This jaw rides on a ball-guide carriage and carries a gripping fork at its tip. Two go into each robot gripper, so 2,000 a year.

Origin: the centre of the carriage's top face, with y along the rail, pointing away from the other jaw. The carriage is 25 mm wide and 41 long, with four M3 threads on a 19 × 19 mm square, only 3 mm deep; M3×8 cap screws go in there. A drive rack lies beside it, flush with its top, from x 13 to 22, with M3 threads at x 18.5, y −5.5 and 3.5.

The fork is screwed to the jaw's outer face at y 20.5, by two M3 screws 7 mm apart at z 29 that reach 6 mm in. Nothing of the jaw may stand above z 37. When shut, the other jaw's carriage is 2 mm away, so don't overhang y −20.5.

Grip force: up to 107 N along y, at z 53.

Seen along the rail, the jaw is a tee: a flat foot over carriage and rack, and a finger up to the fork. So I saw it from an extruded tee of 6061-T6, 41 mm long, and mill only what differs along the length.

The foot is 5.5 mm thick. An M3×8 screw then enters the carriage by 2.5 mm and can't bottom in its 3 mm thread. It runs from x −12.5 to 22, so that it covers the rack too.

The finger is 13 mm wide, which just leaves room for the screw heads beside it, and 35 mm high. It is milled back to 30 mm along y. At its root 107 N makes 107 × 47.5 = 5,080 N·mm, or 2.6 MPa, so it hardly bends. The fork's threads are 7 mm deep for a 6 mm grip. Tumbling takes off the sharp edges.

The model, in FreeCAD:

```python
"""Gripper jaw, drawn where it sits on the robot: the brief's origin lies here at x 0, y 28.5, z 202, with the axes pointing the same way."""

import FreeCAD as App
import Part
from FreeCAD import Vector

PITCH = {2: 0.4, 2.5: 0.45, 3: 0.5, 4: 0.7, 5: 0.8, 6: 1, 8: 1, 10: 1, 20: 1.5}  # M8, M10 and M20 are the fine threads of panel parts
CLEAR = {2: 2.4, 2.5: 2.9, 3: 3.4, 4: 4.5, 5: 5.5, 6: 6.6, 10: 11}
TOOL_FACE = 113
PLATE_T = 10
POST_L = 60
DECK = TOOL_FACE + PLATE_T + POST_L  # the guide plate's back
RAIL_Z = DECK + PLATE_T
CARRIAGE = (25, 41, 9)
CARRIAGE_HOLES = (19, 19)
JAW_Y = 28.5
JAW_FOOT = 5.5
FINGER_W = 13
FINGER_L = 30
FINGER_END = 237
JAW_Z = RAIL_Z + CARRIAGE[2]
FORK_Z = 226
FORK_PITCH = 7
RACK_BACK = 22
RACK_SCREWS = [(18.5, 23), (18.5, 32)]


def blind(spots, direction, d, grip):
    """Tapped holes for screws that go in by grip."""
    holes = []
    for spot in spots:
        holes.append(Part.makeCylinder((d - PITCH[d]) / 2, grip + 4 * PITCH[d], spot, direction))
        holes.append(Part.makeCylinder(d / 2, grip + 2 * PITCH[d], spot, direction))
    return holes


def clearance(spots, direction, screw, depth):
    return [Part.makeCylinder(CLEAR[screw] / 2, depth, spot, direction) for spot in spots]


JAW_IN, JAW_OUT = JAW_Y - CARRIAGE[1] / 2, JAW_Y + CARRIAGE[1] / 2
CARRIAGE_SCREWS = [(x * CARRIAGE_HOLES[0] / 2, JAW_Y + y * CARRIAGE_HOLES[1] / 2) for x in (-1, 1) for y in (-1, 1)]
FORK_SCREWS = [(-FORK_PITCH / 2, 5), (FORK_PITCH / 2, 5)]
JAW_HOLES = clearance([Vector(x, y, JAW_Z) for x, y in CARRIAGE_SCREWS + RACK_SCREWS], Vector(0, 0, 1), 3, JAW_FOOT)
FORK_THREADS = blind([Vector(x, JAW_OUT, FORK_Z + z) for x, z in FORK_SCREWS], Vector(0, -1, 0), 3, 6)

foot = Part.makeBox(RACK_BACK + CARRIAGE[0] / 2, CARRIAGE[1], JAW_FOOT, Vector(-CARRIAGE[0] / 2, JAW_IN, JAW_Z))
finger = Part.makeBox(FINGER_W, FINGER_L, FINGER_END - JAW_Z, Vector(-FINGER_W / 2, JAW_OUT - FINGER_L, JAW_Z))
jaw = foot.fuse(finger).removeSplitter()
for hole in JAW_HOLES + FORK_THREADS:
    jaw = jaw.cut(hole)

result = jaw.removeSplitter()
Part.show(result)
```
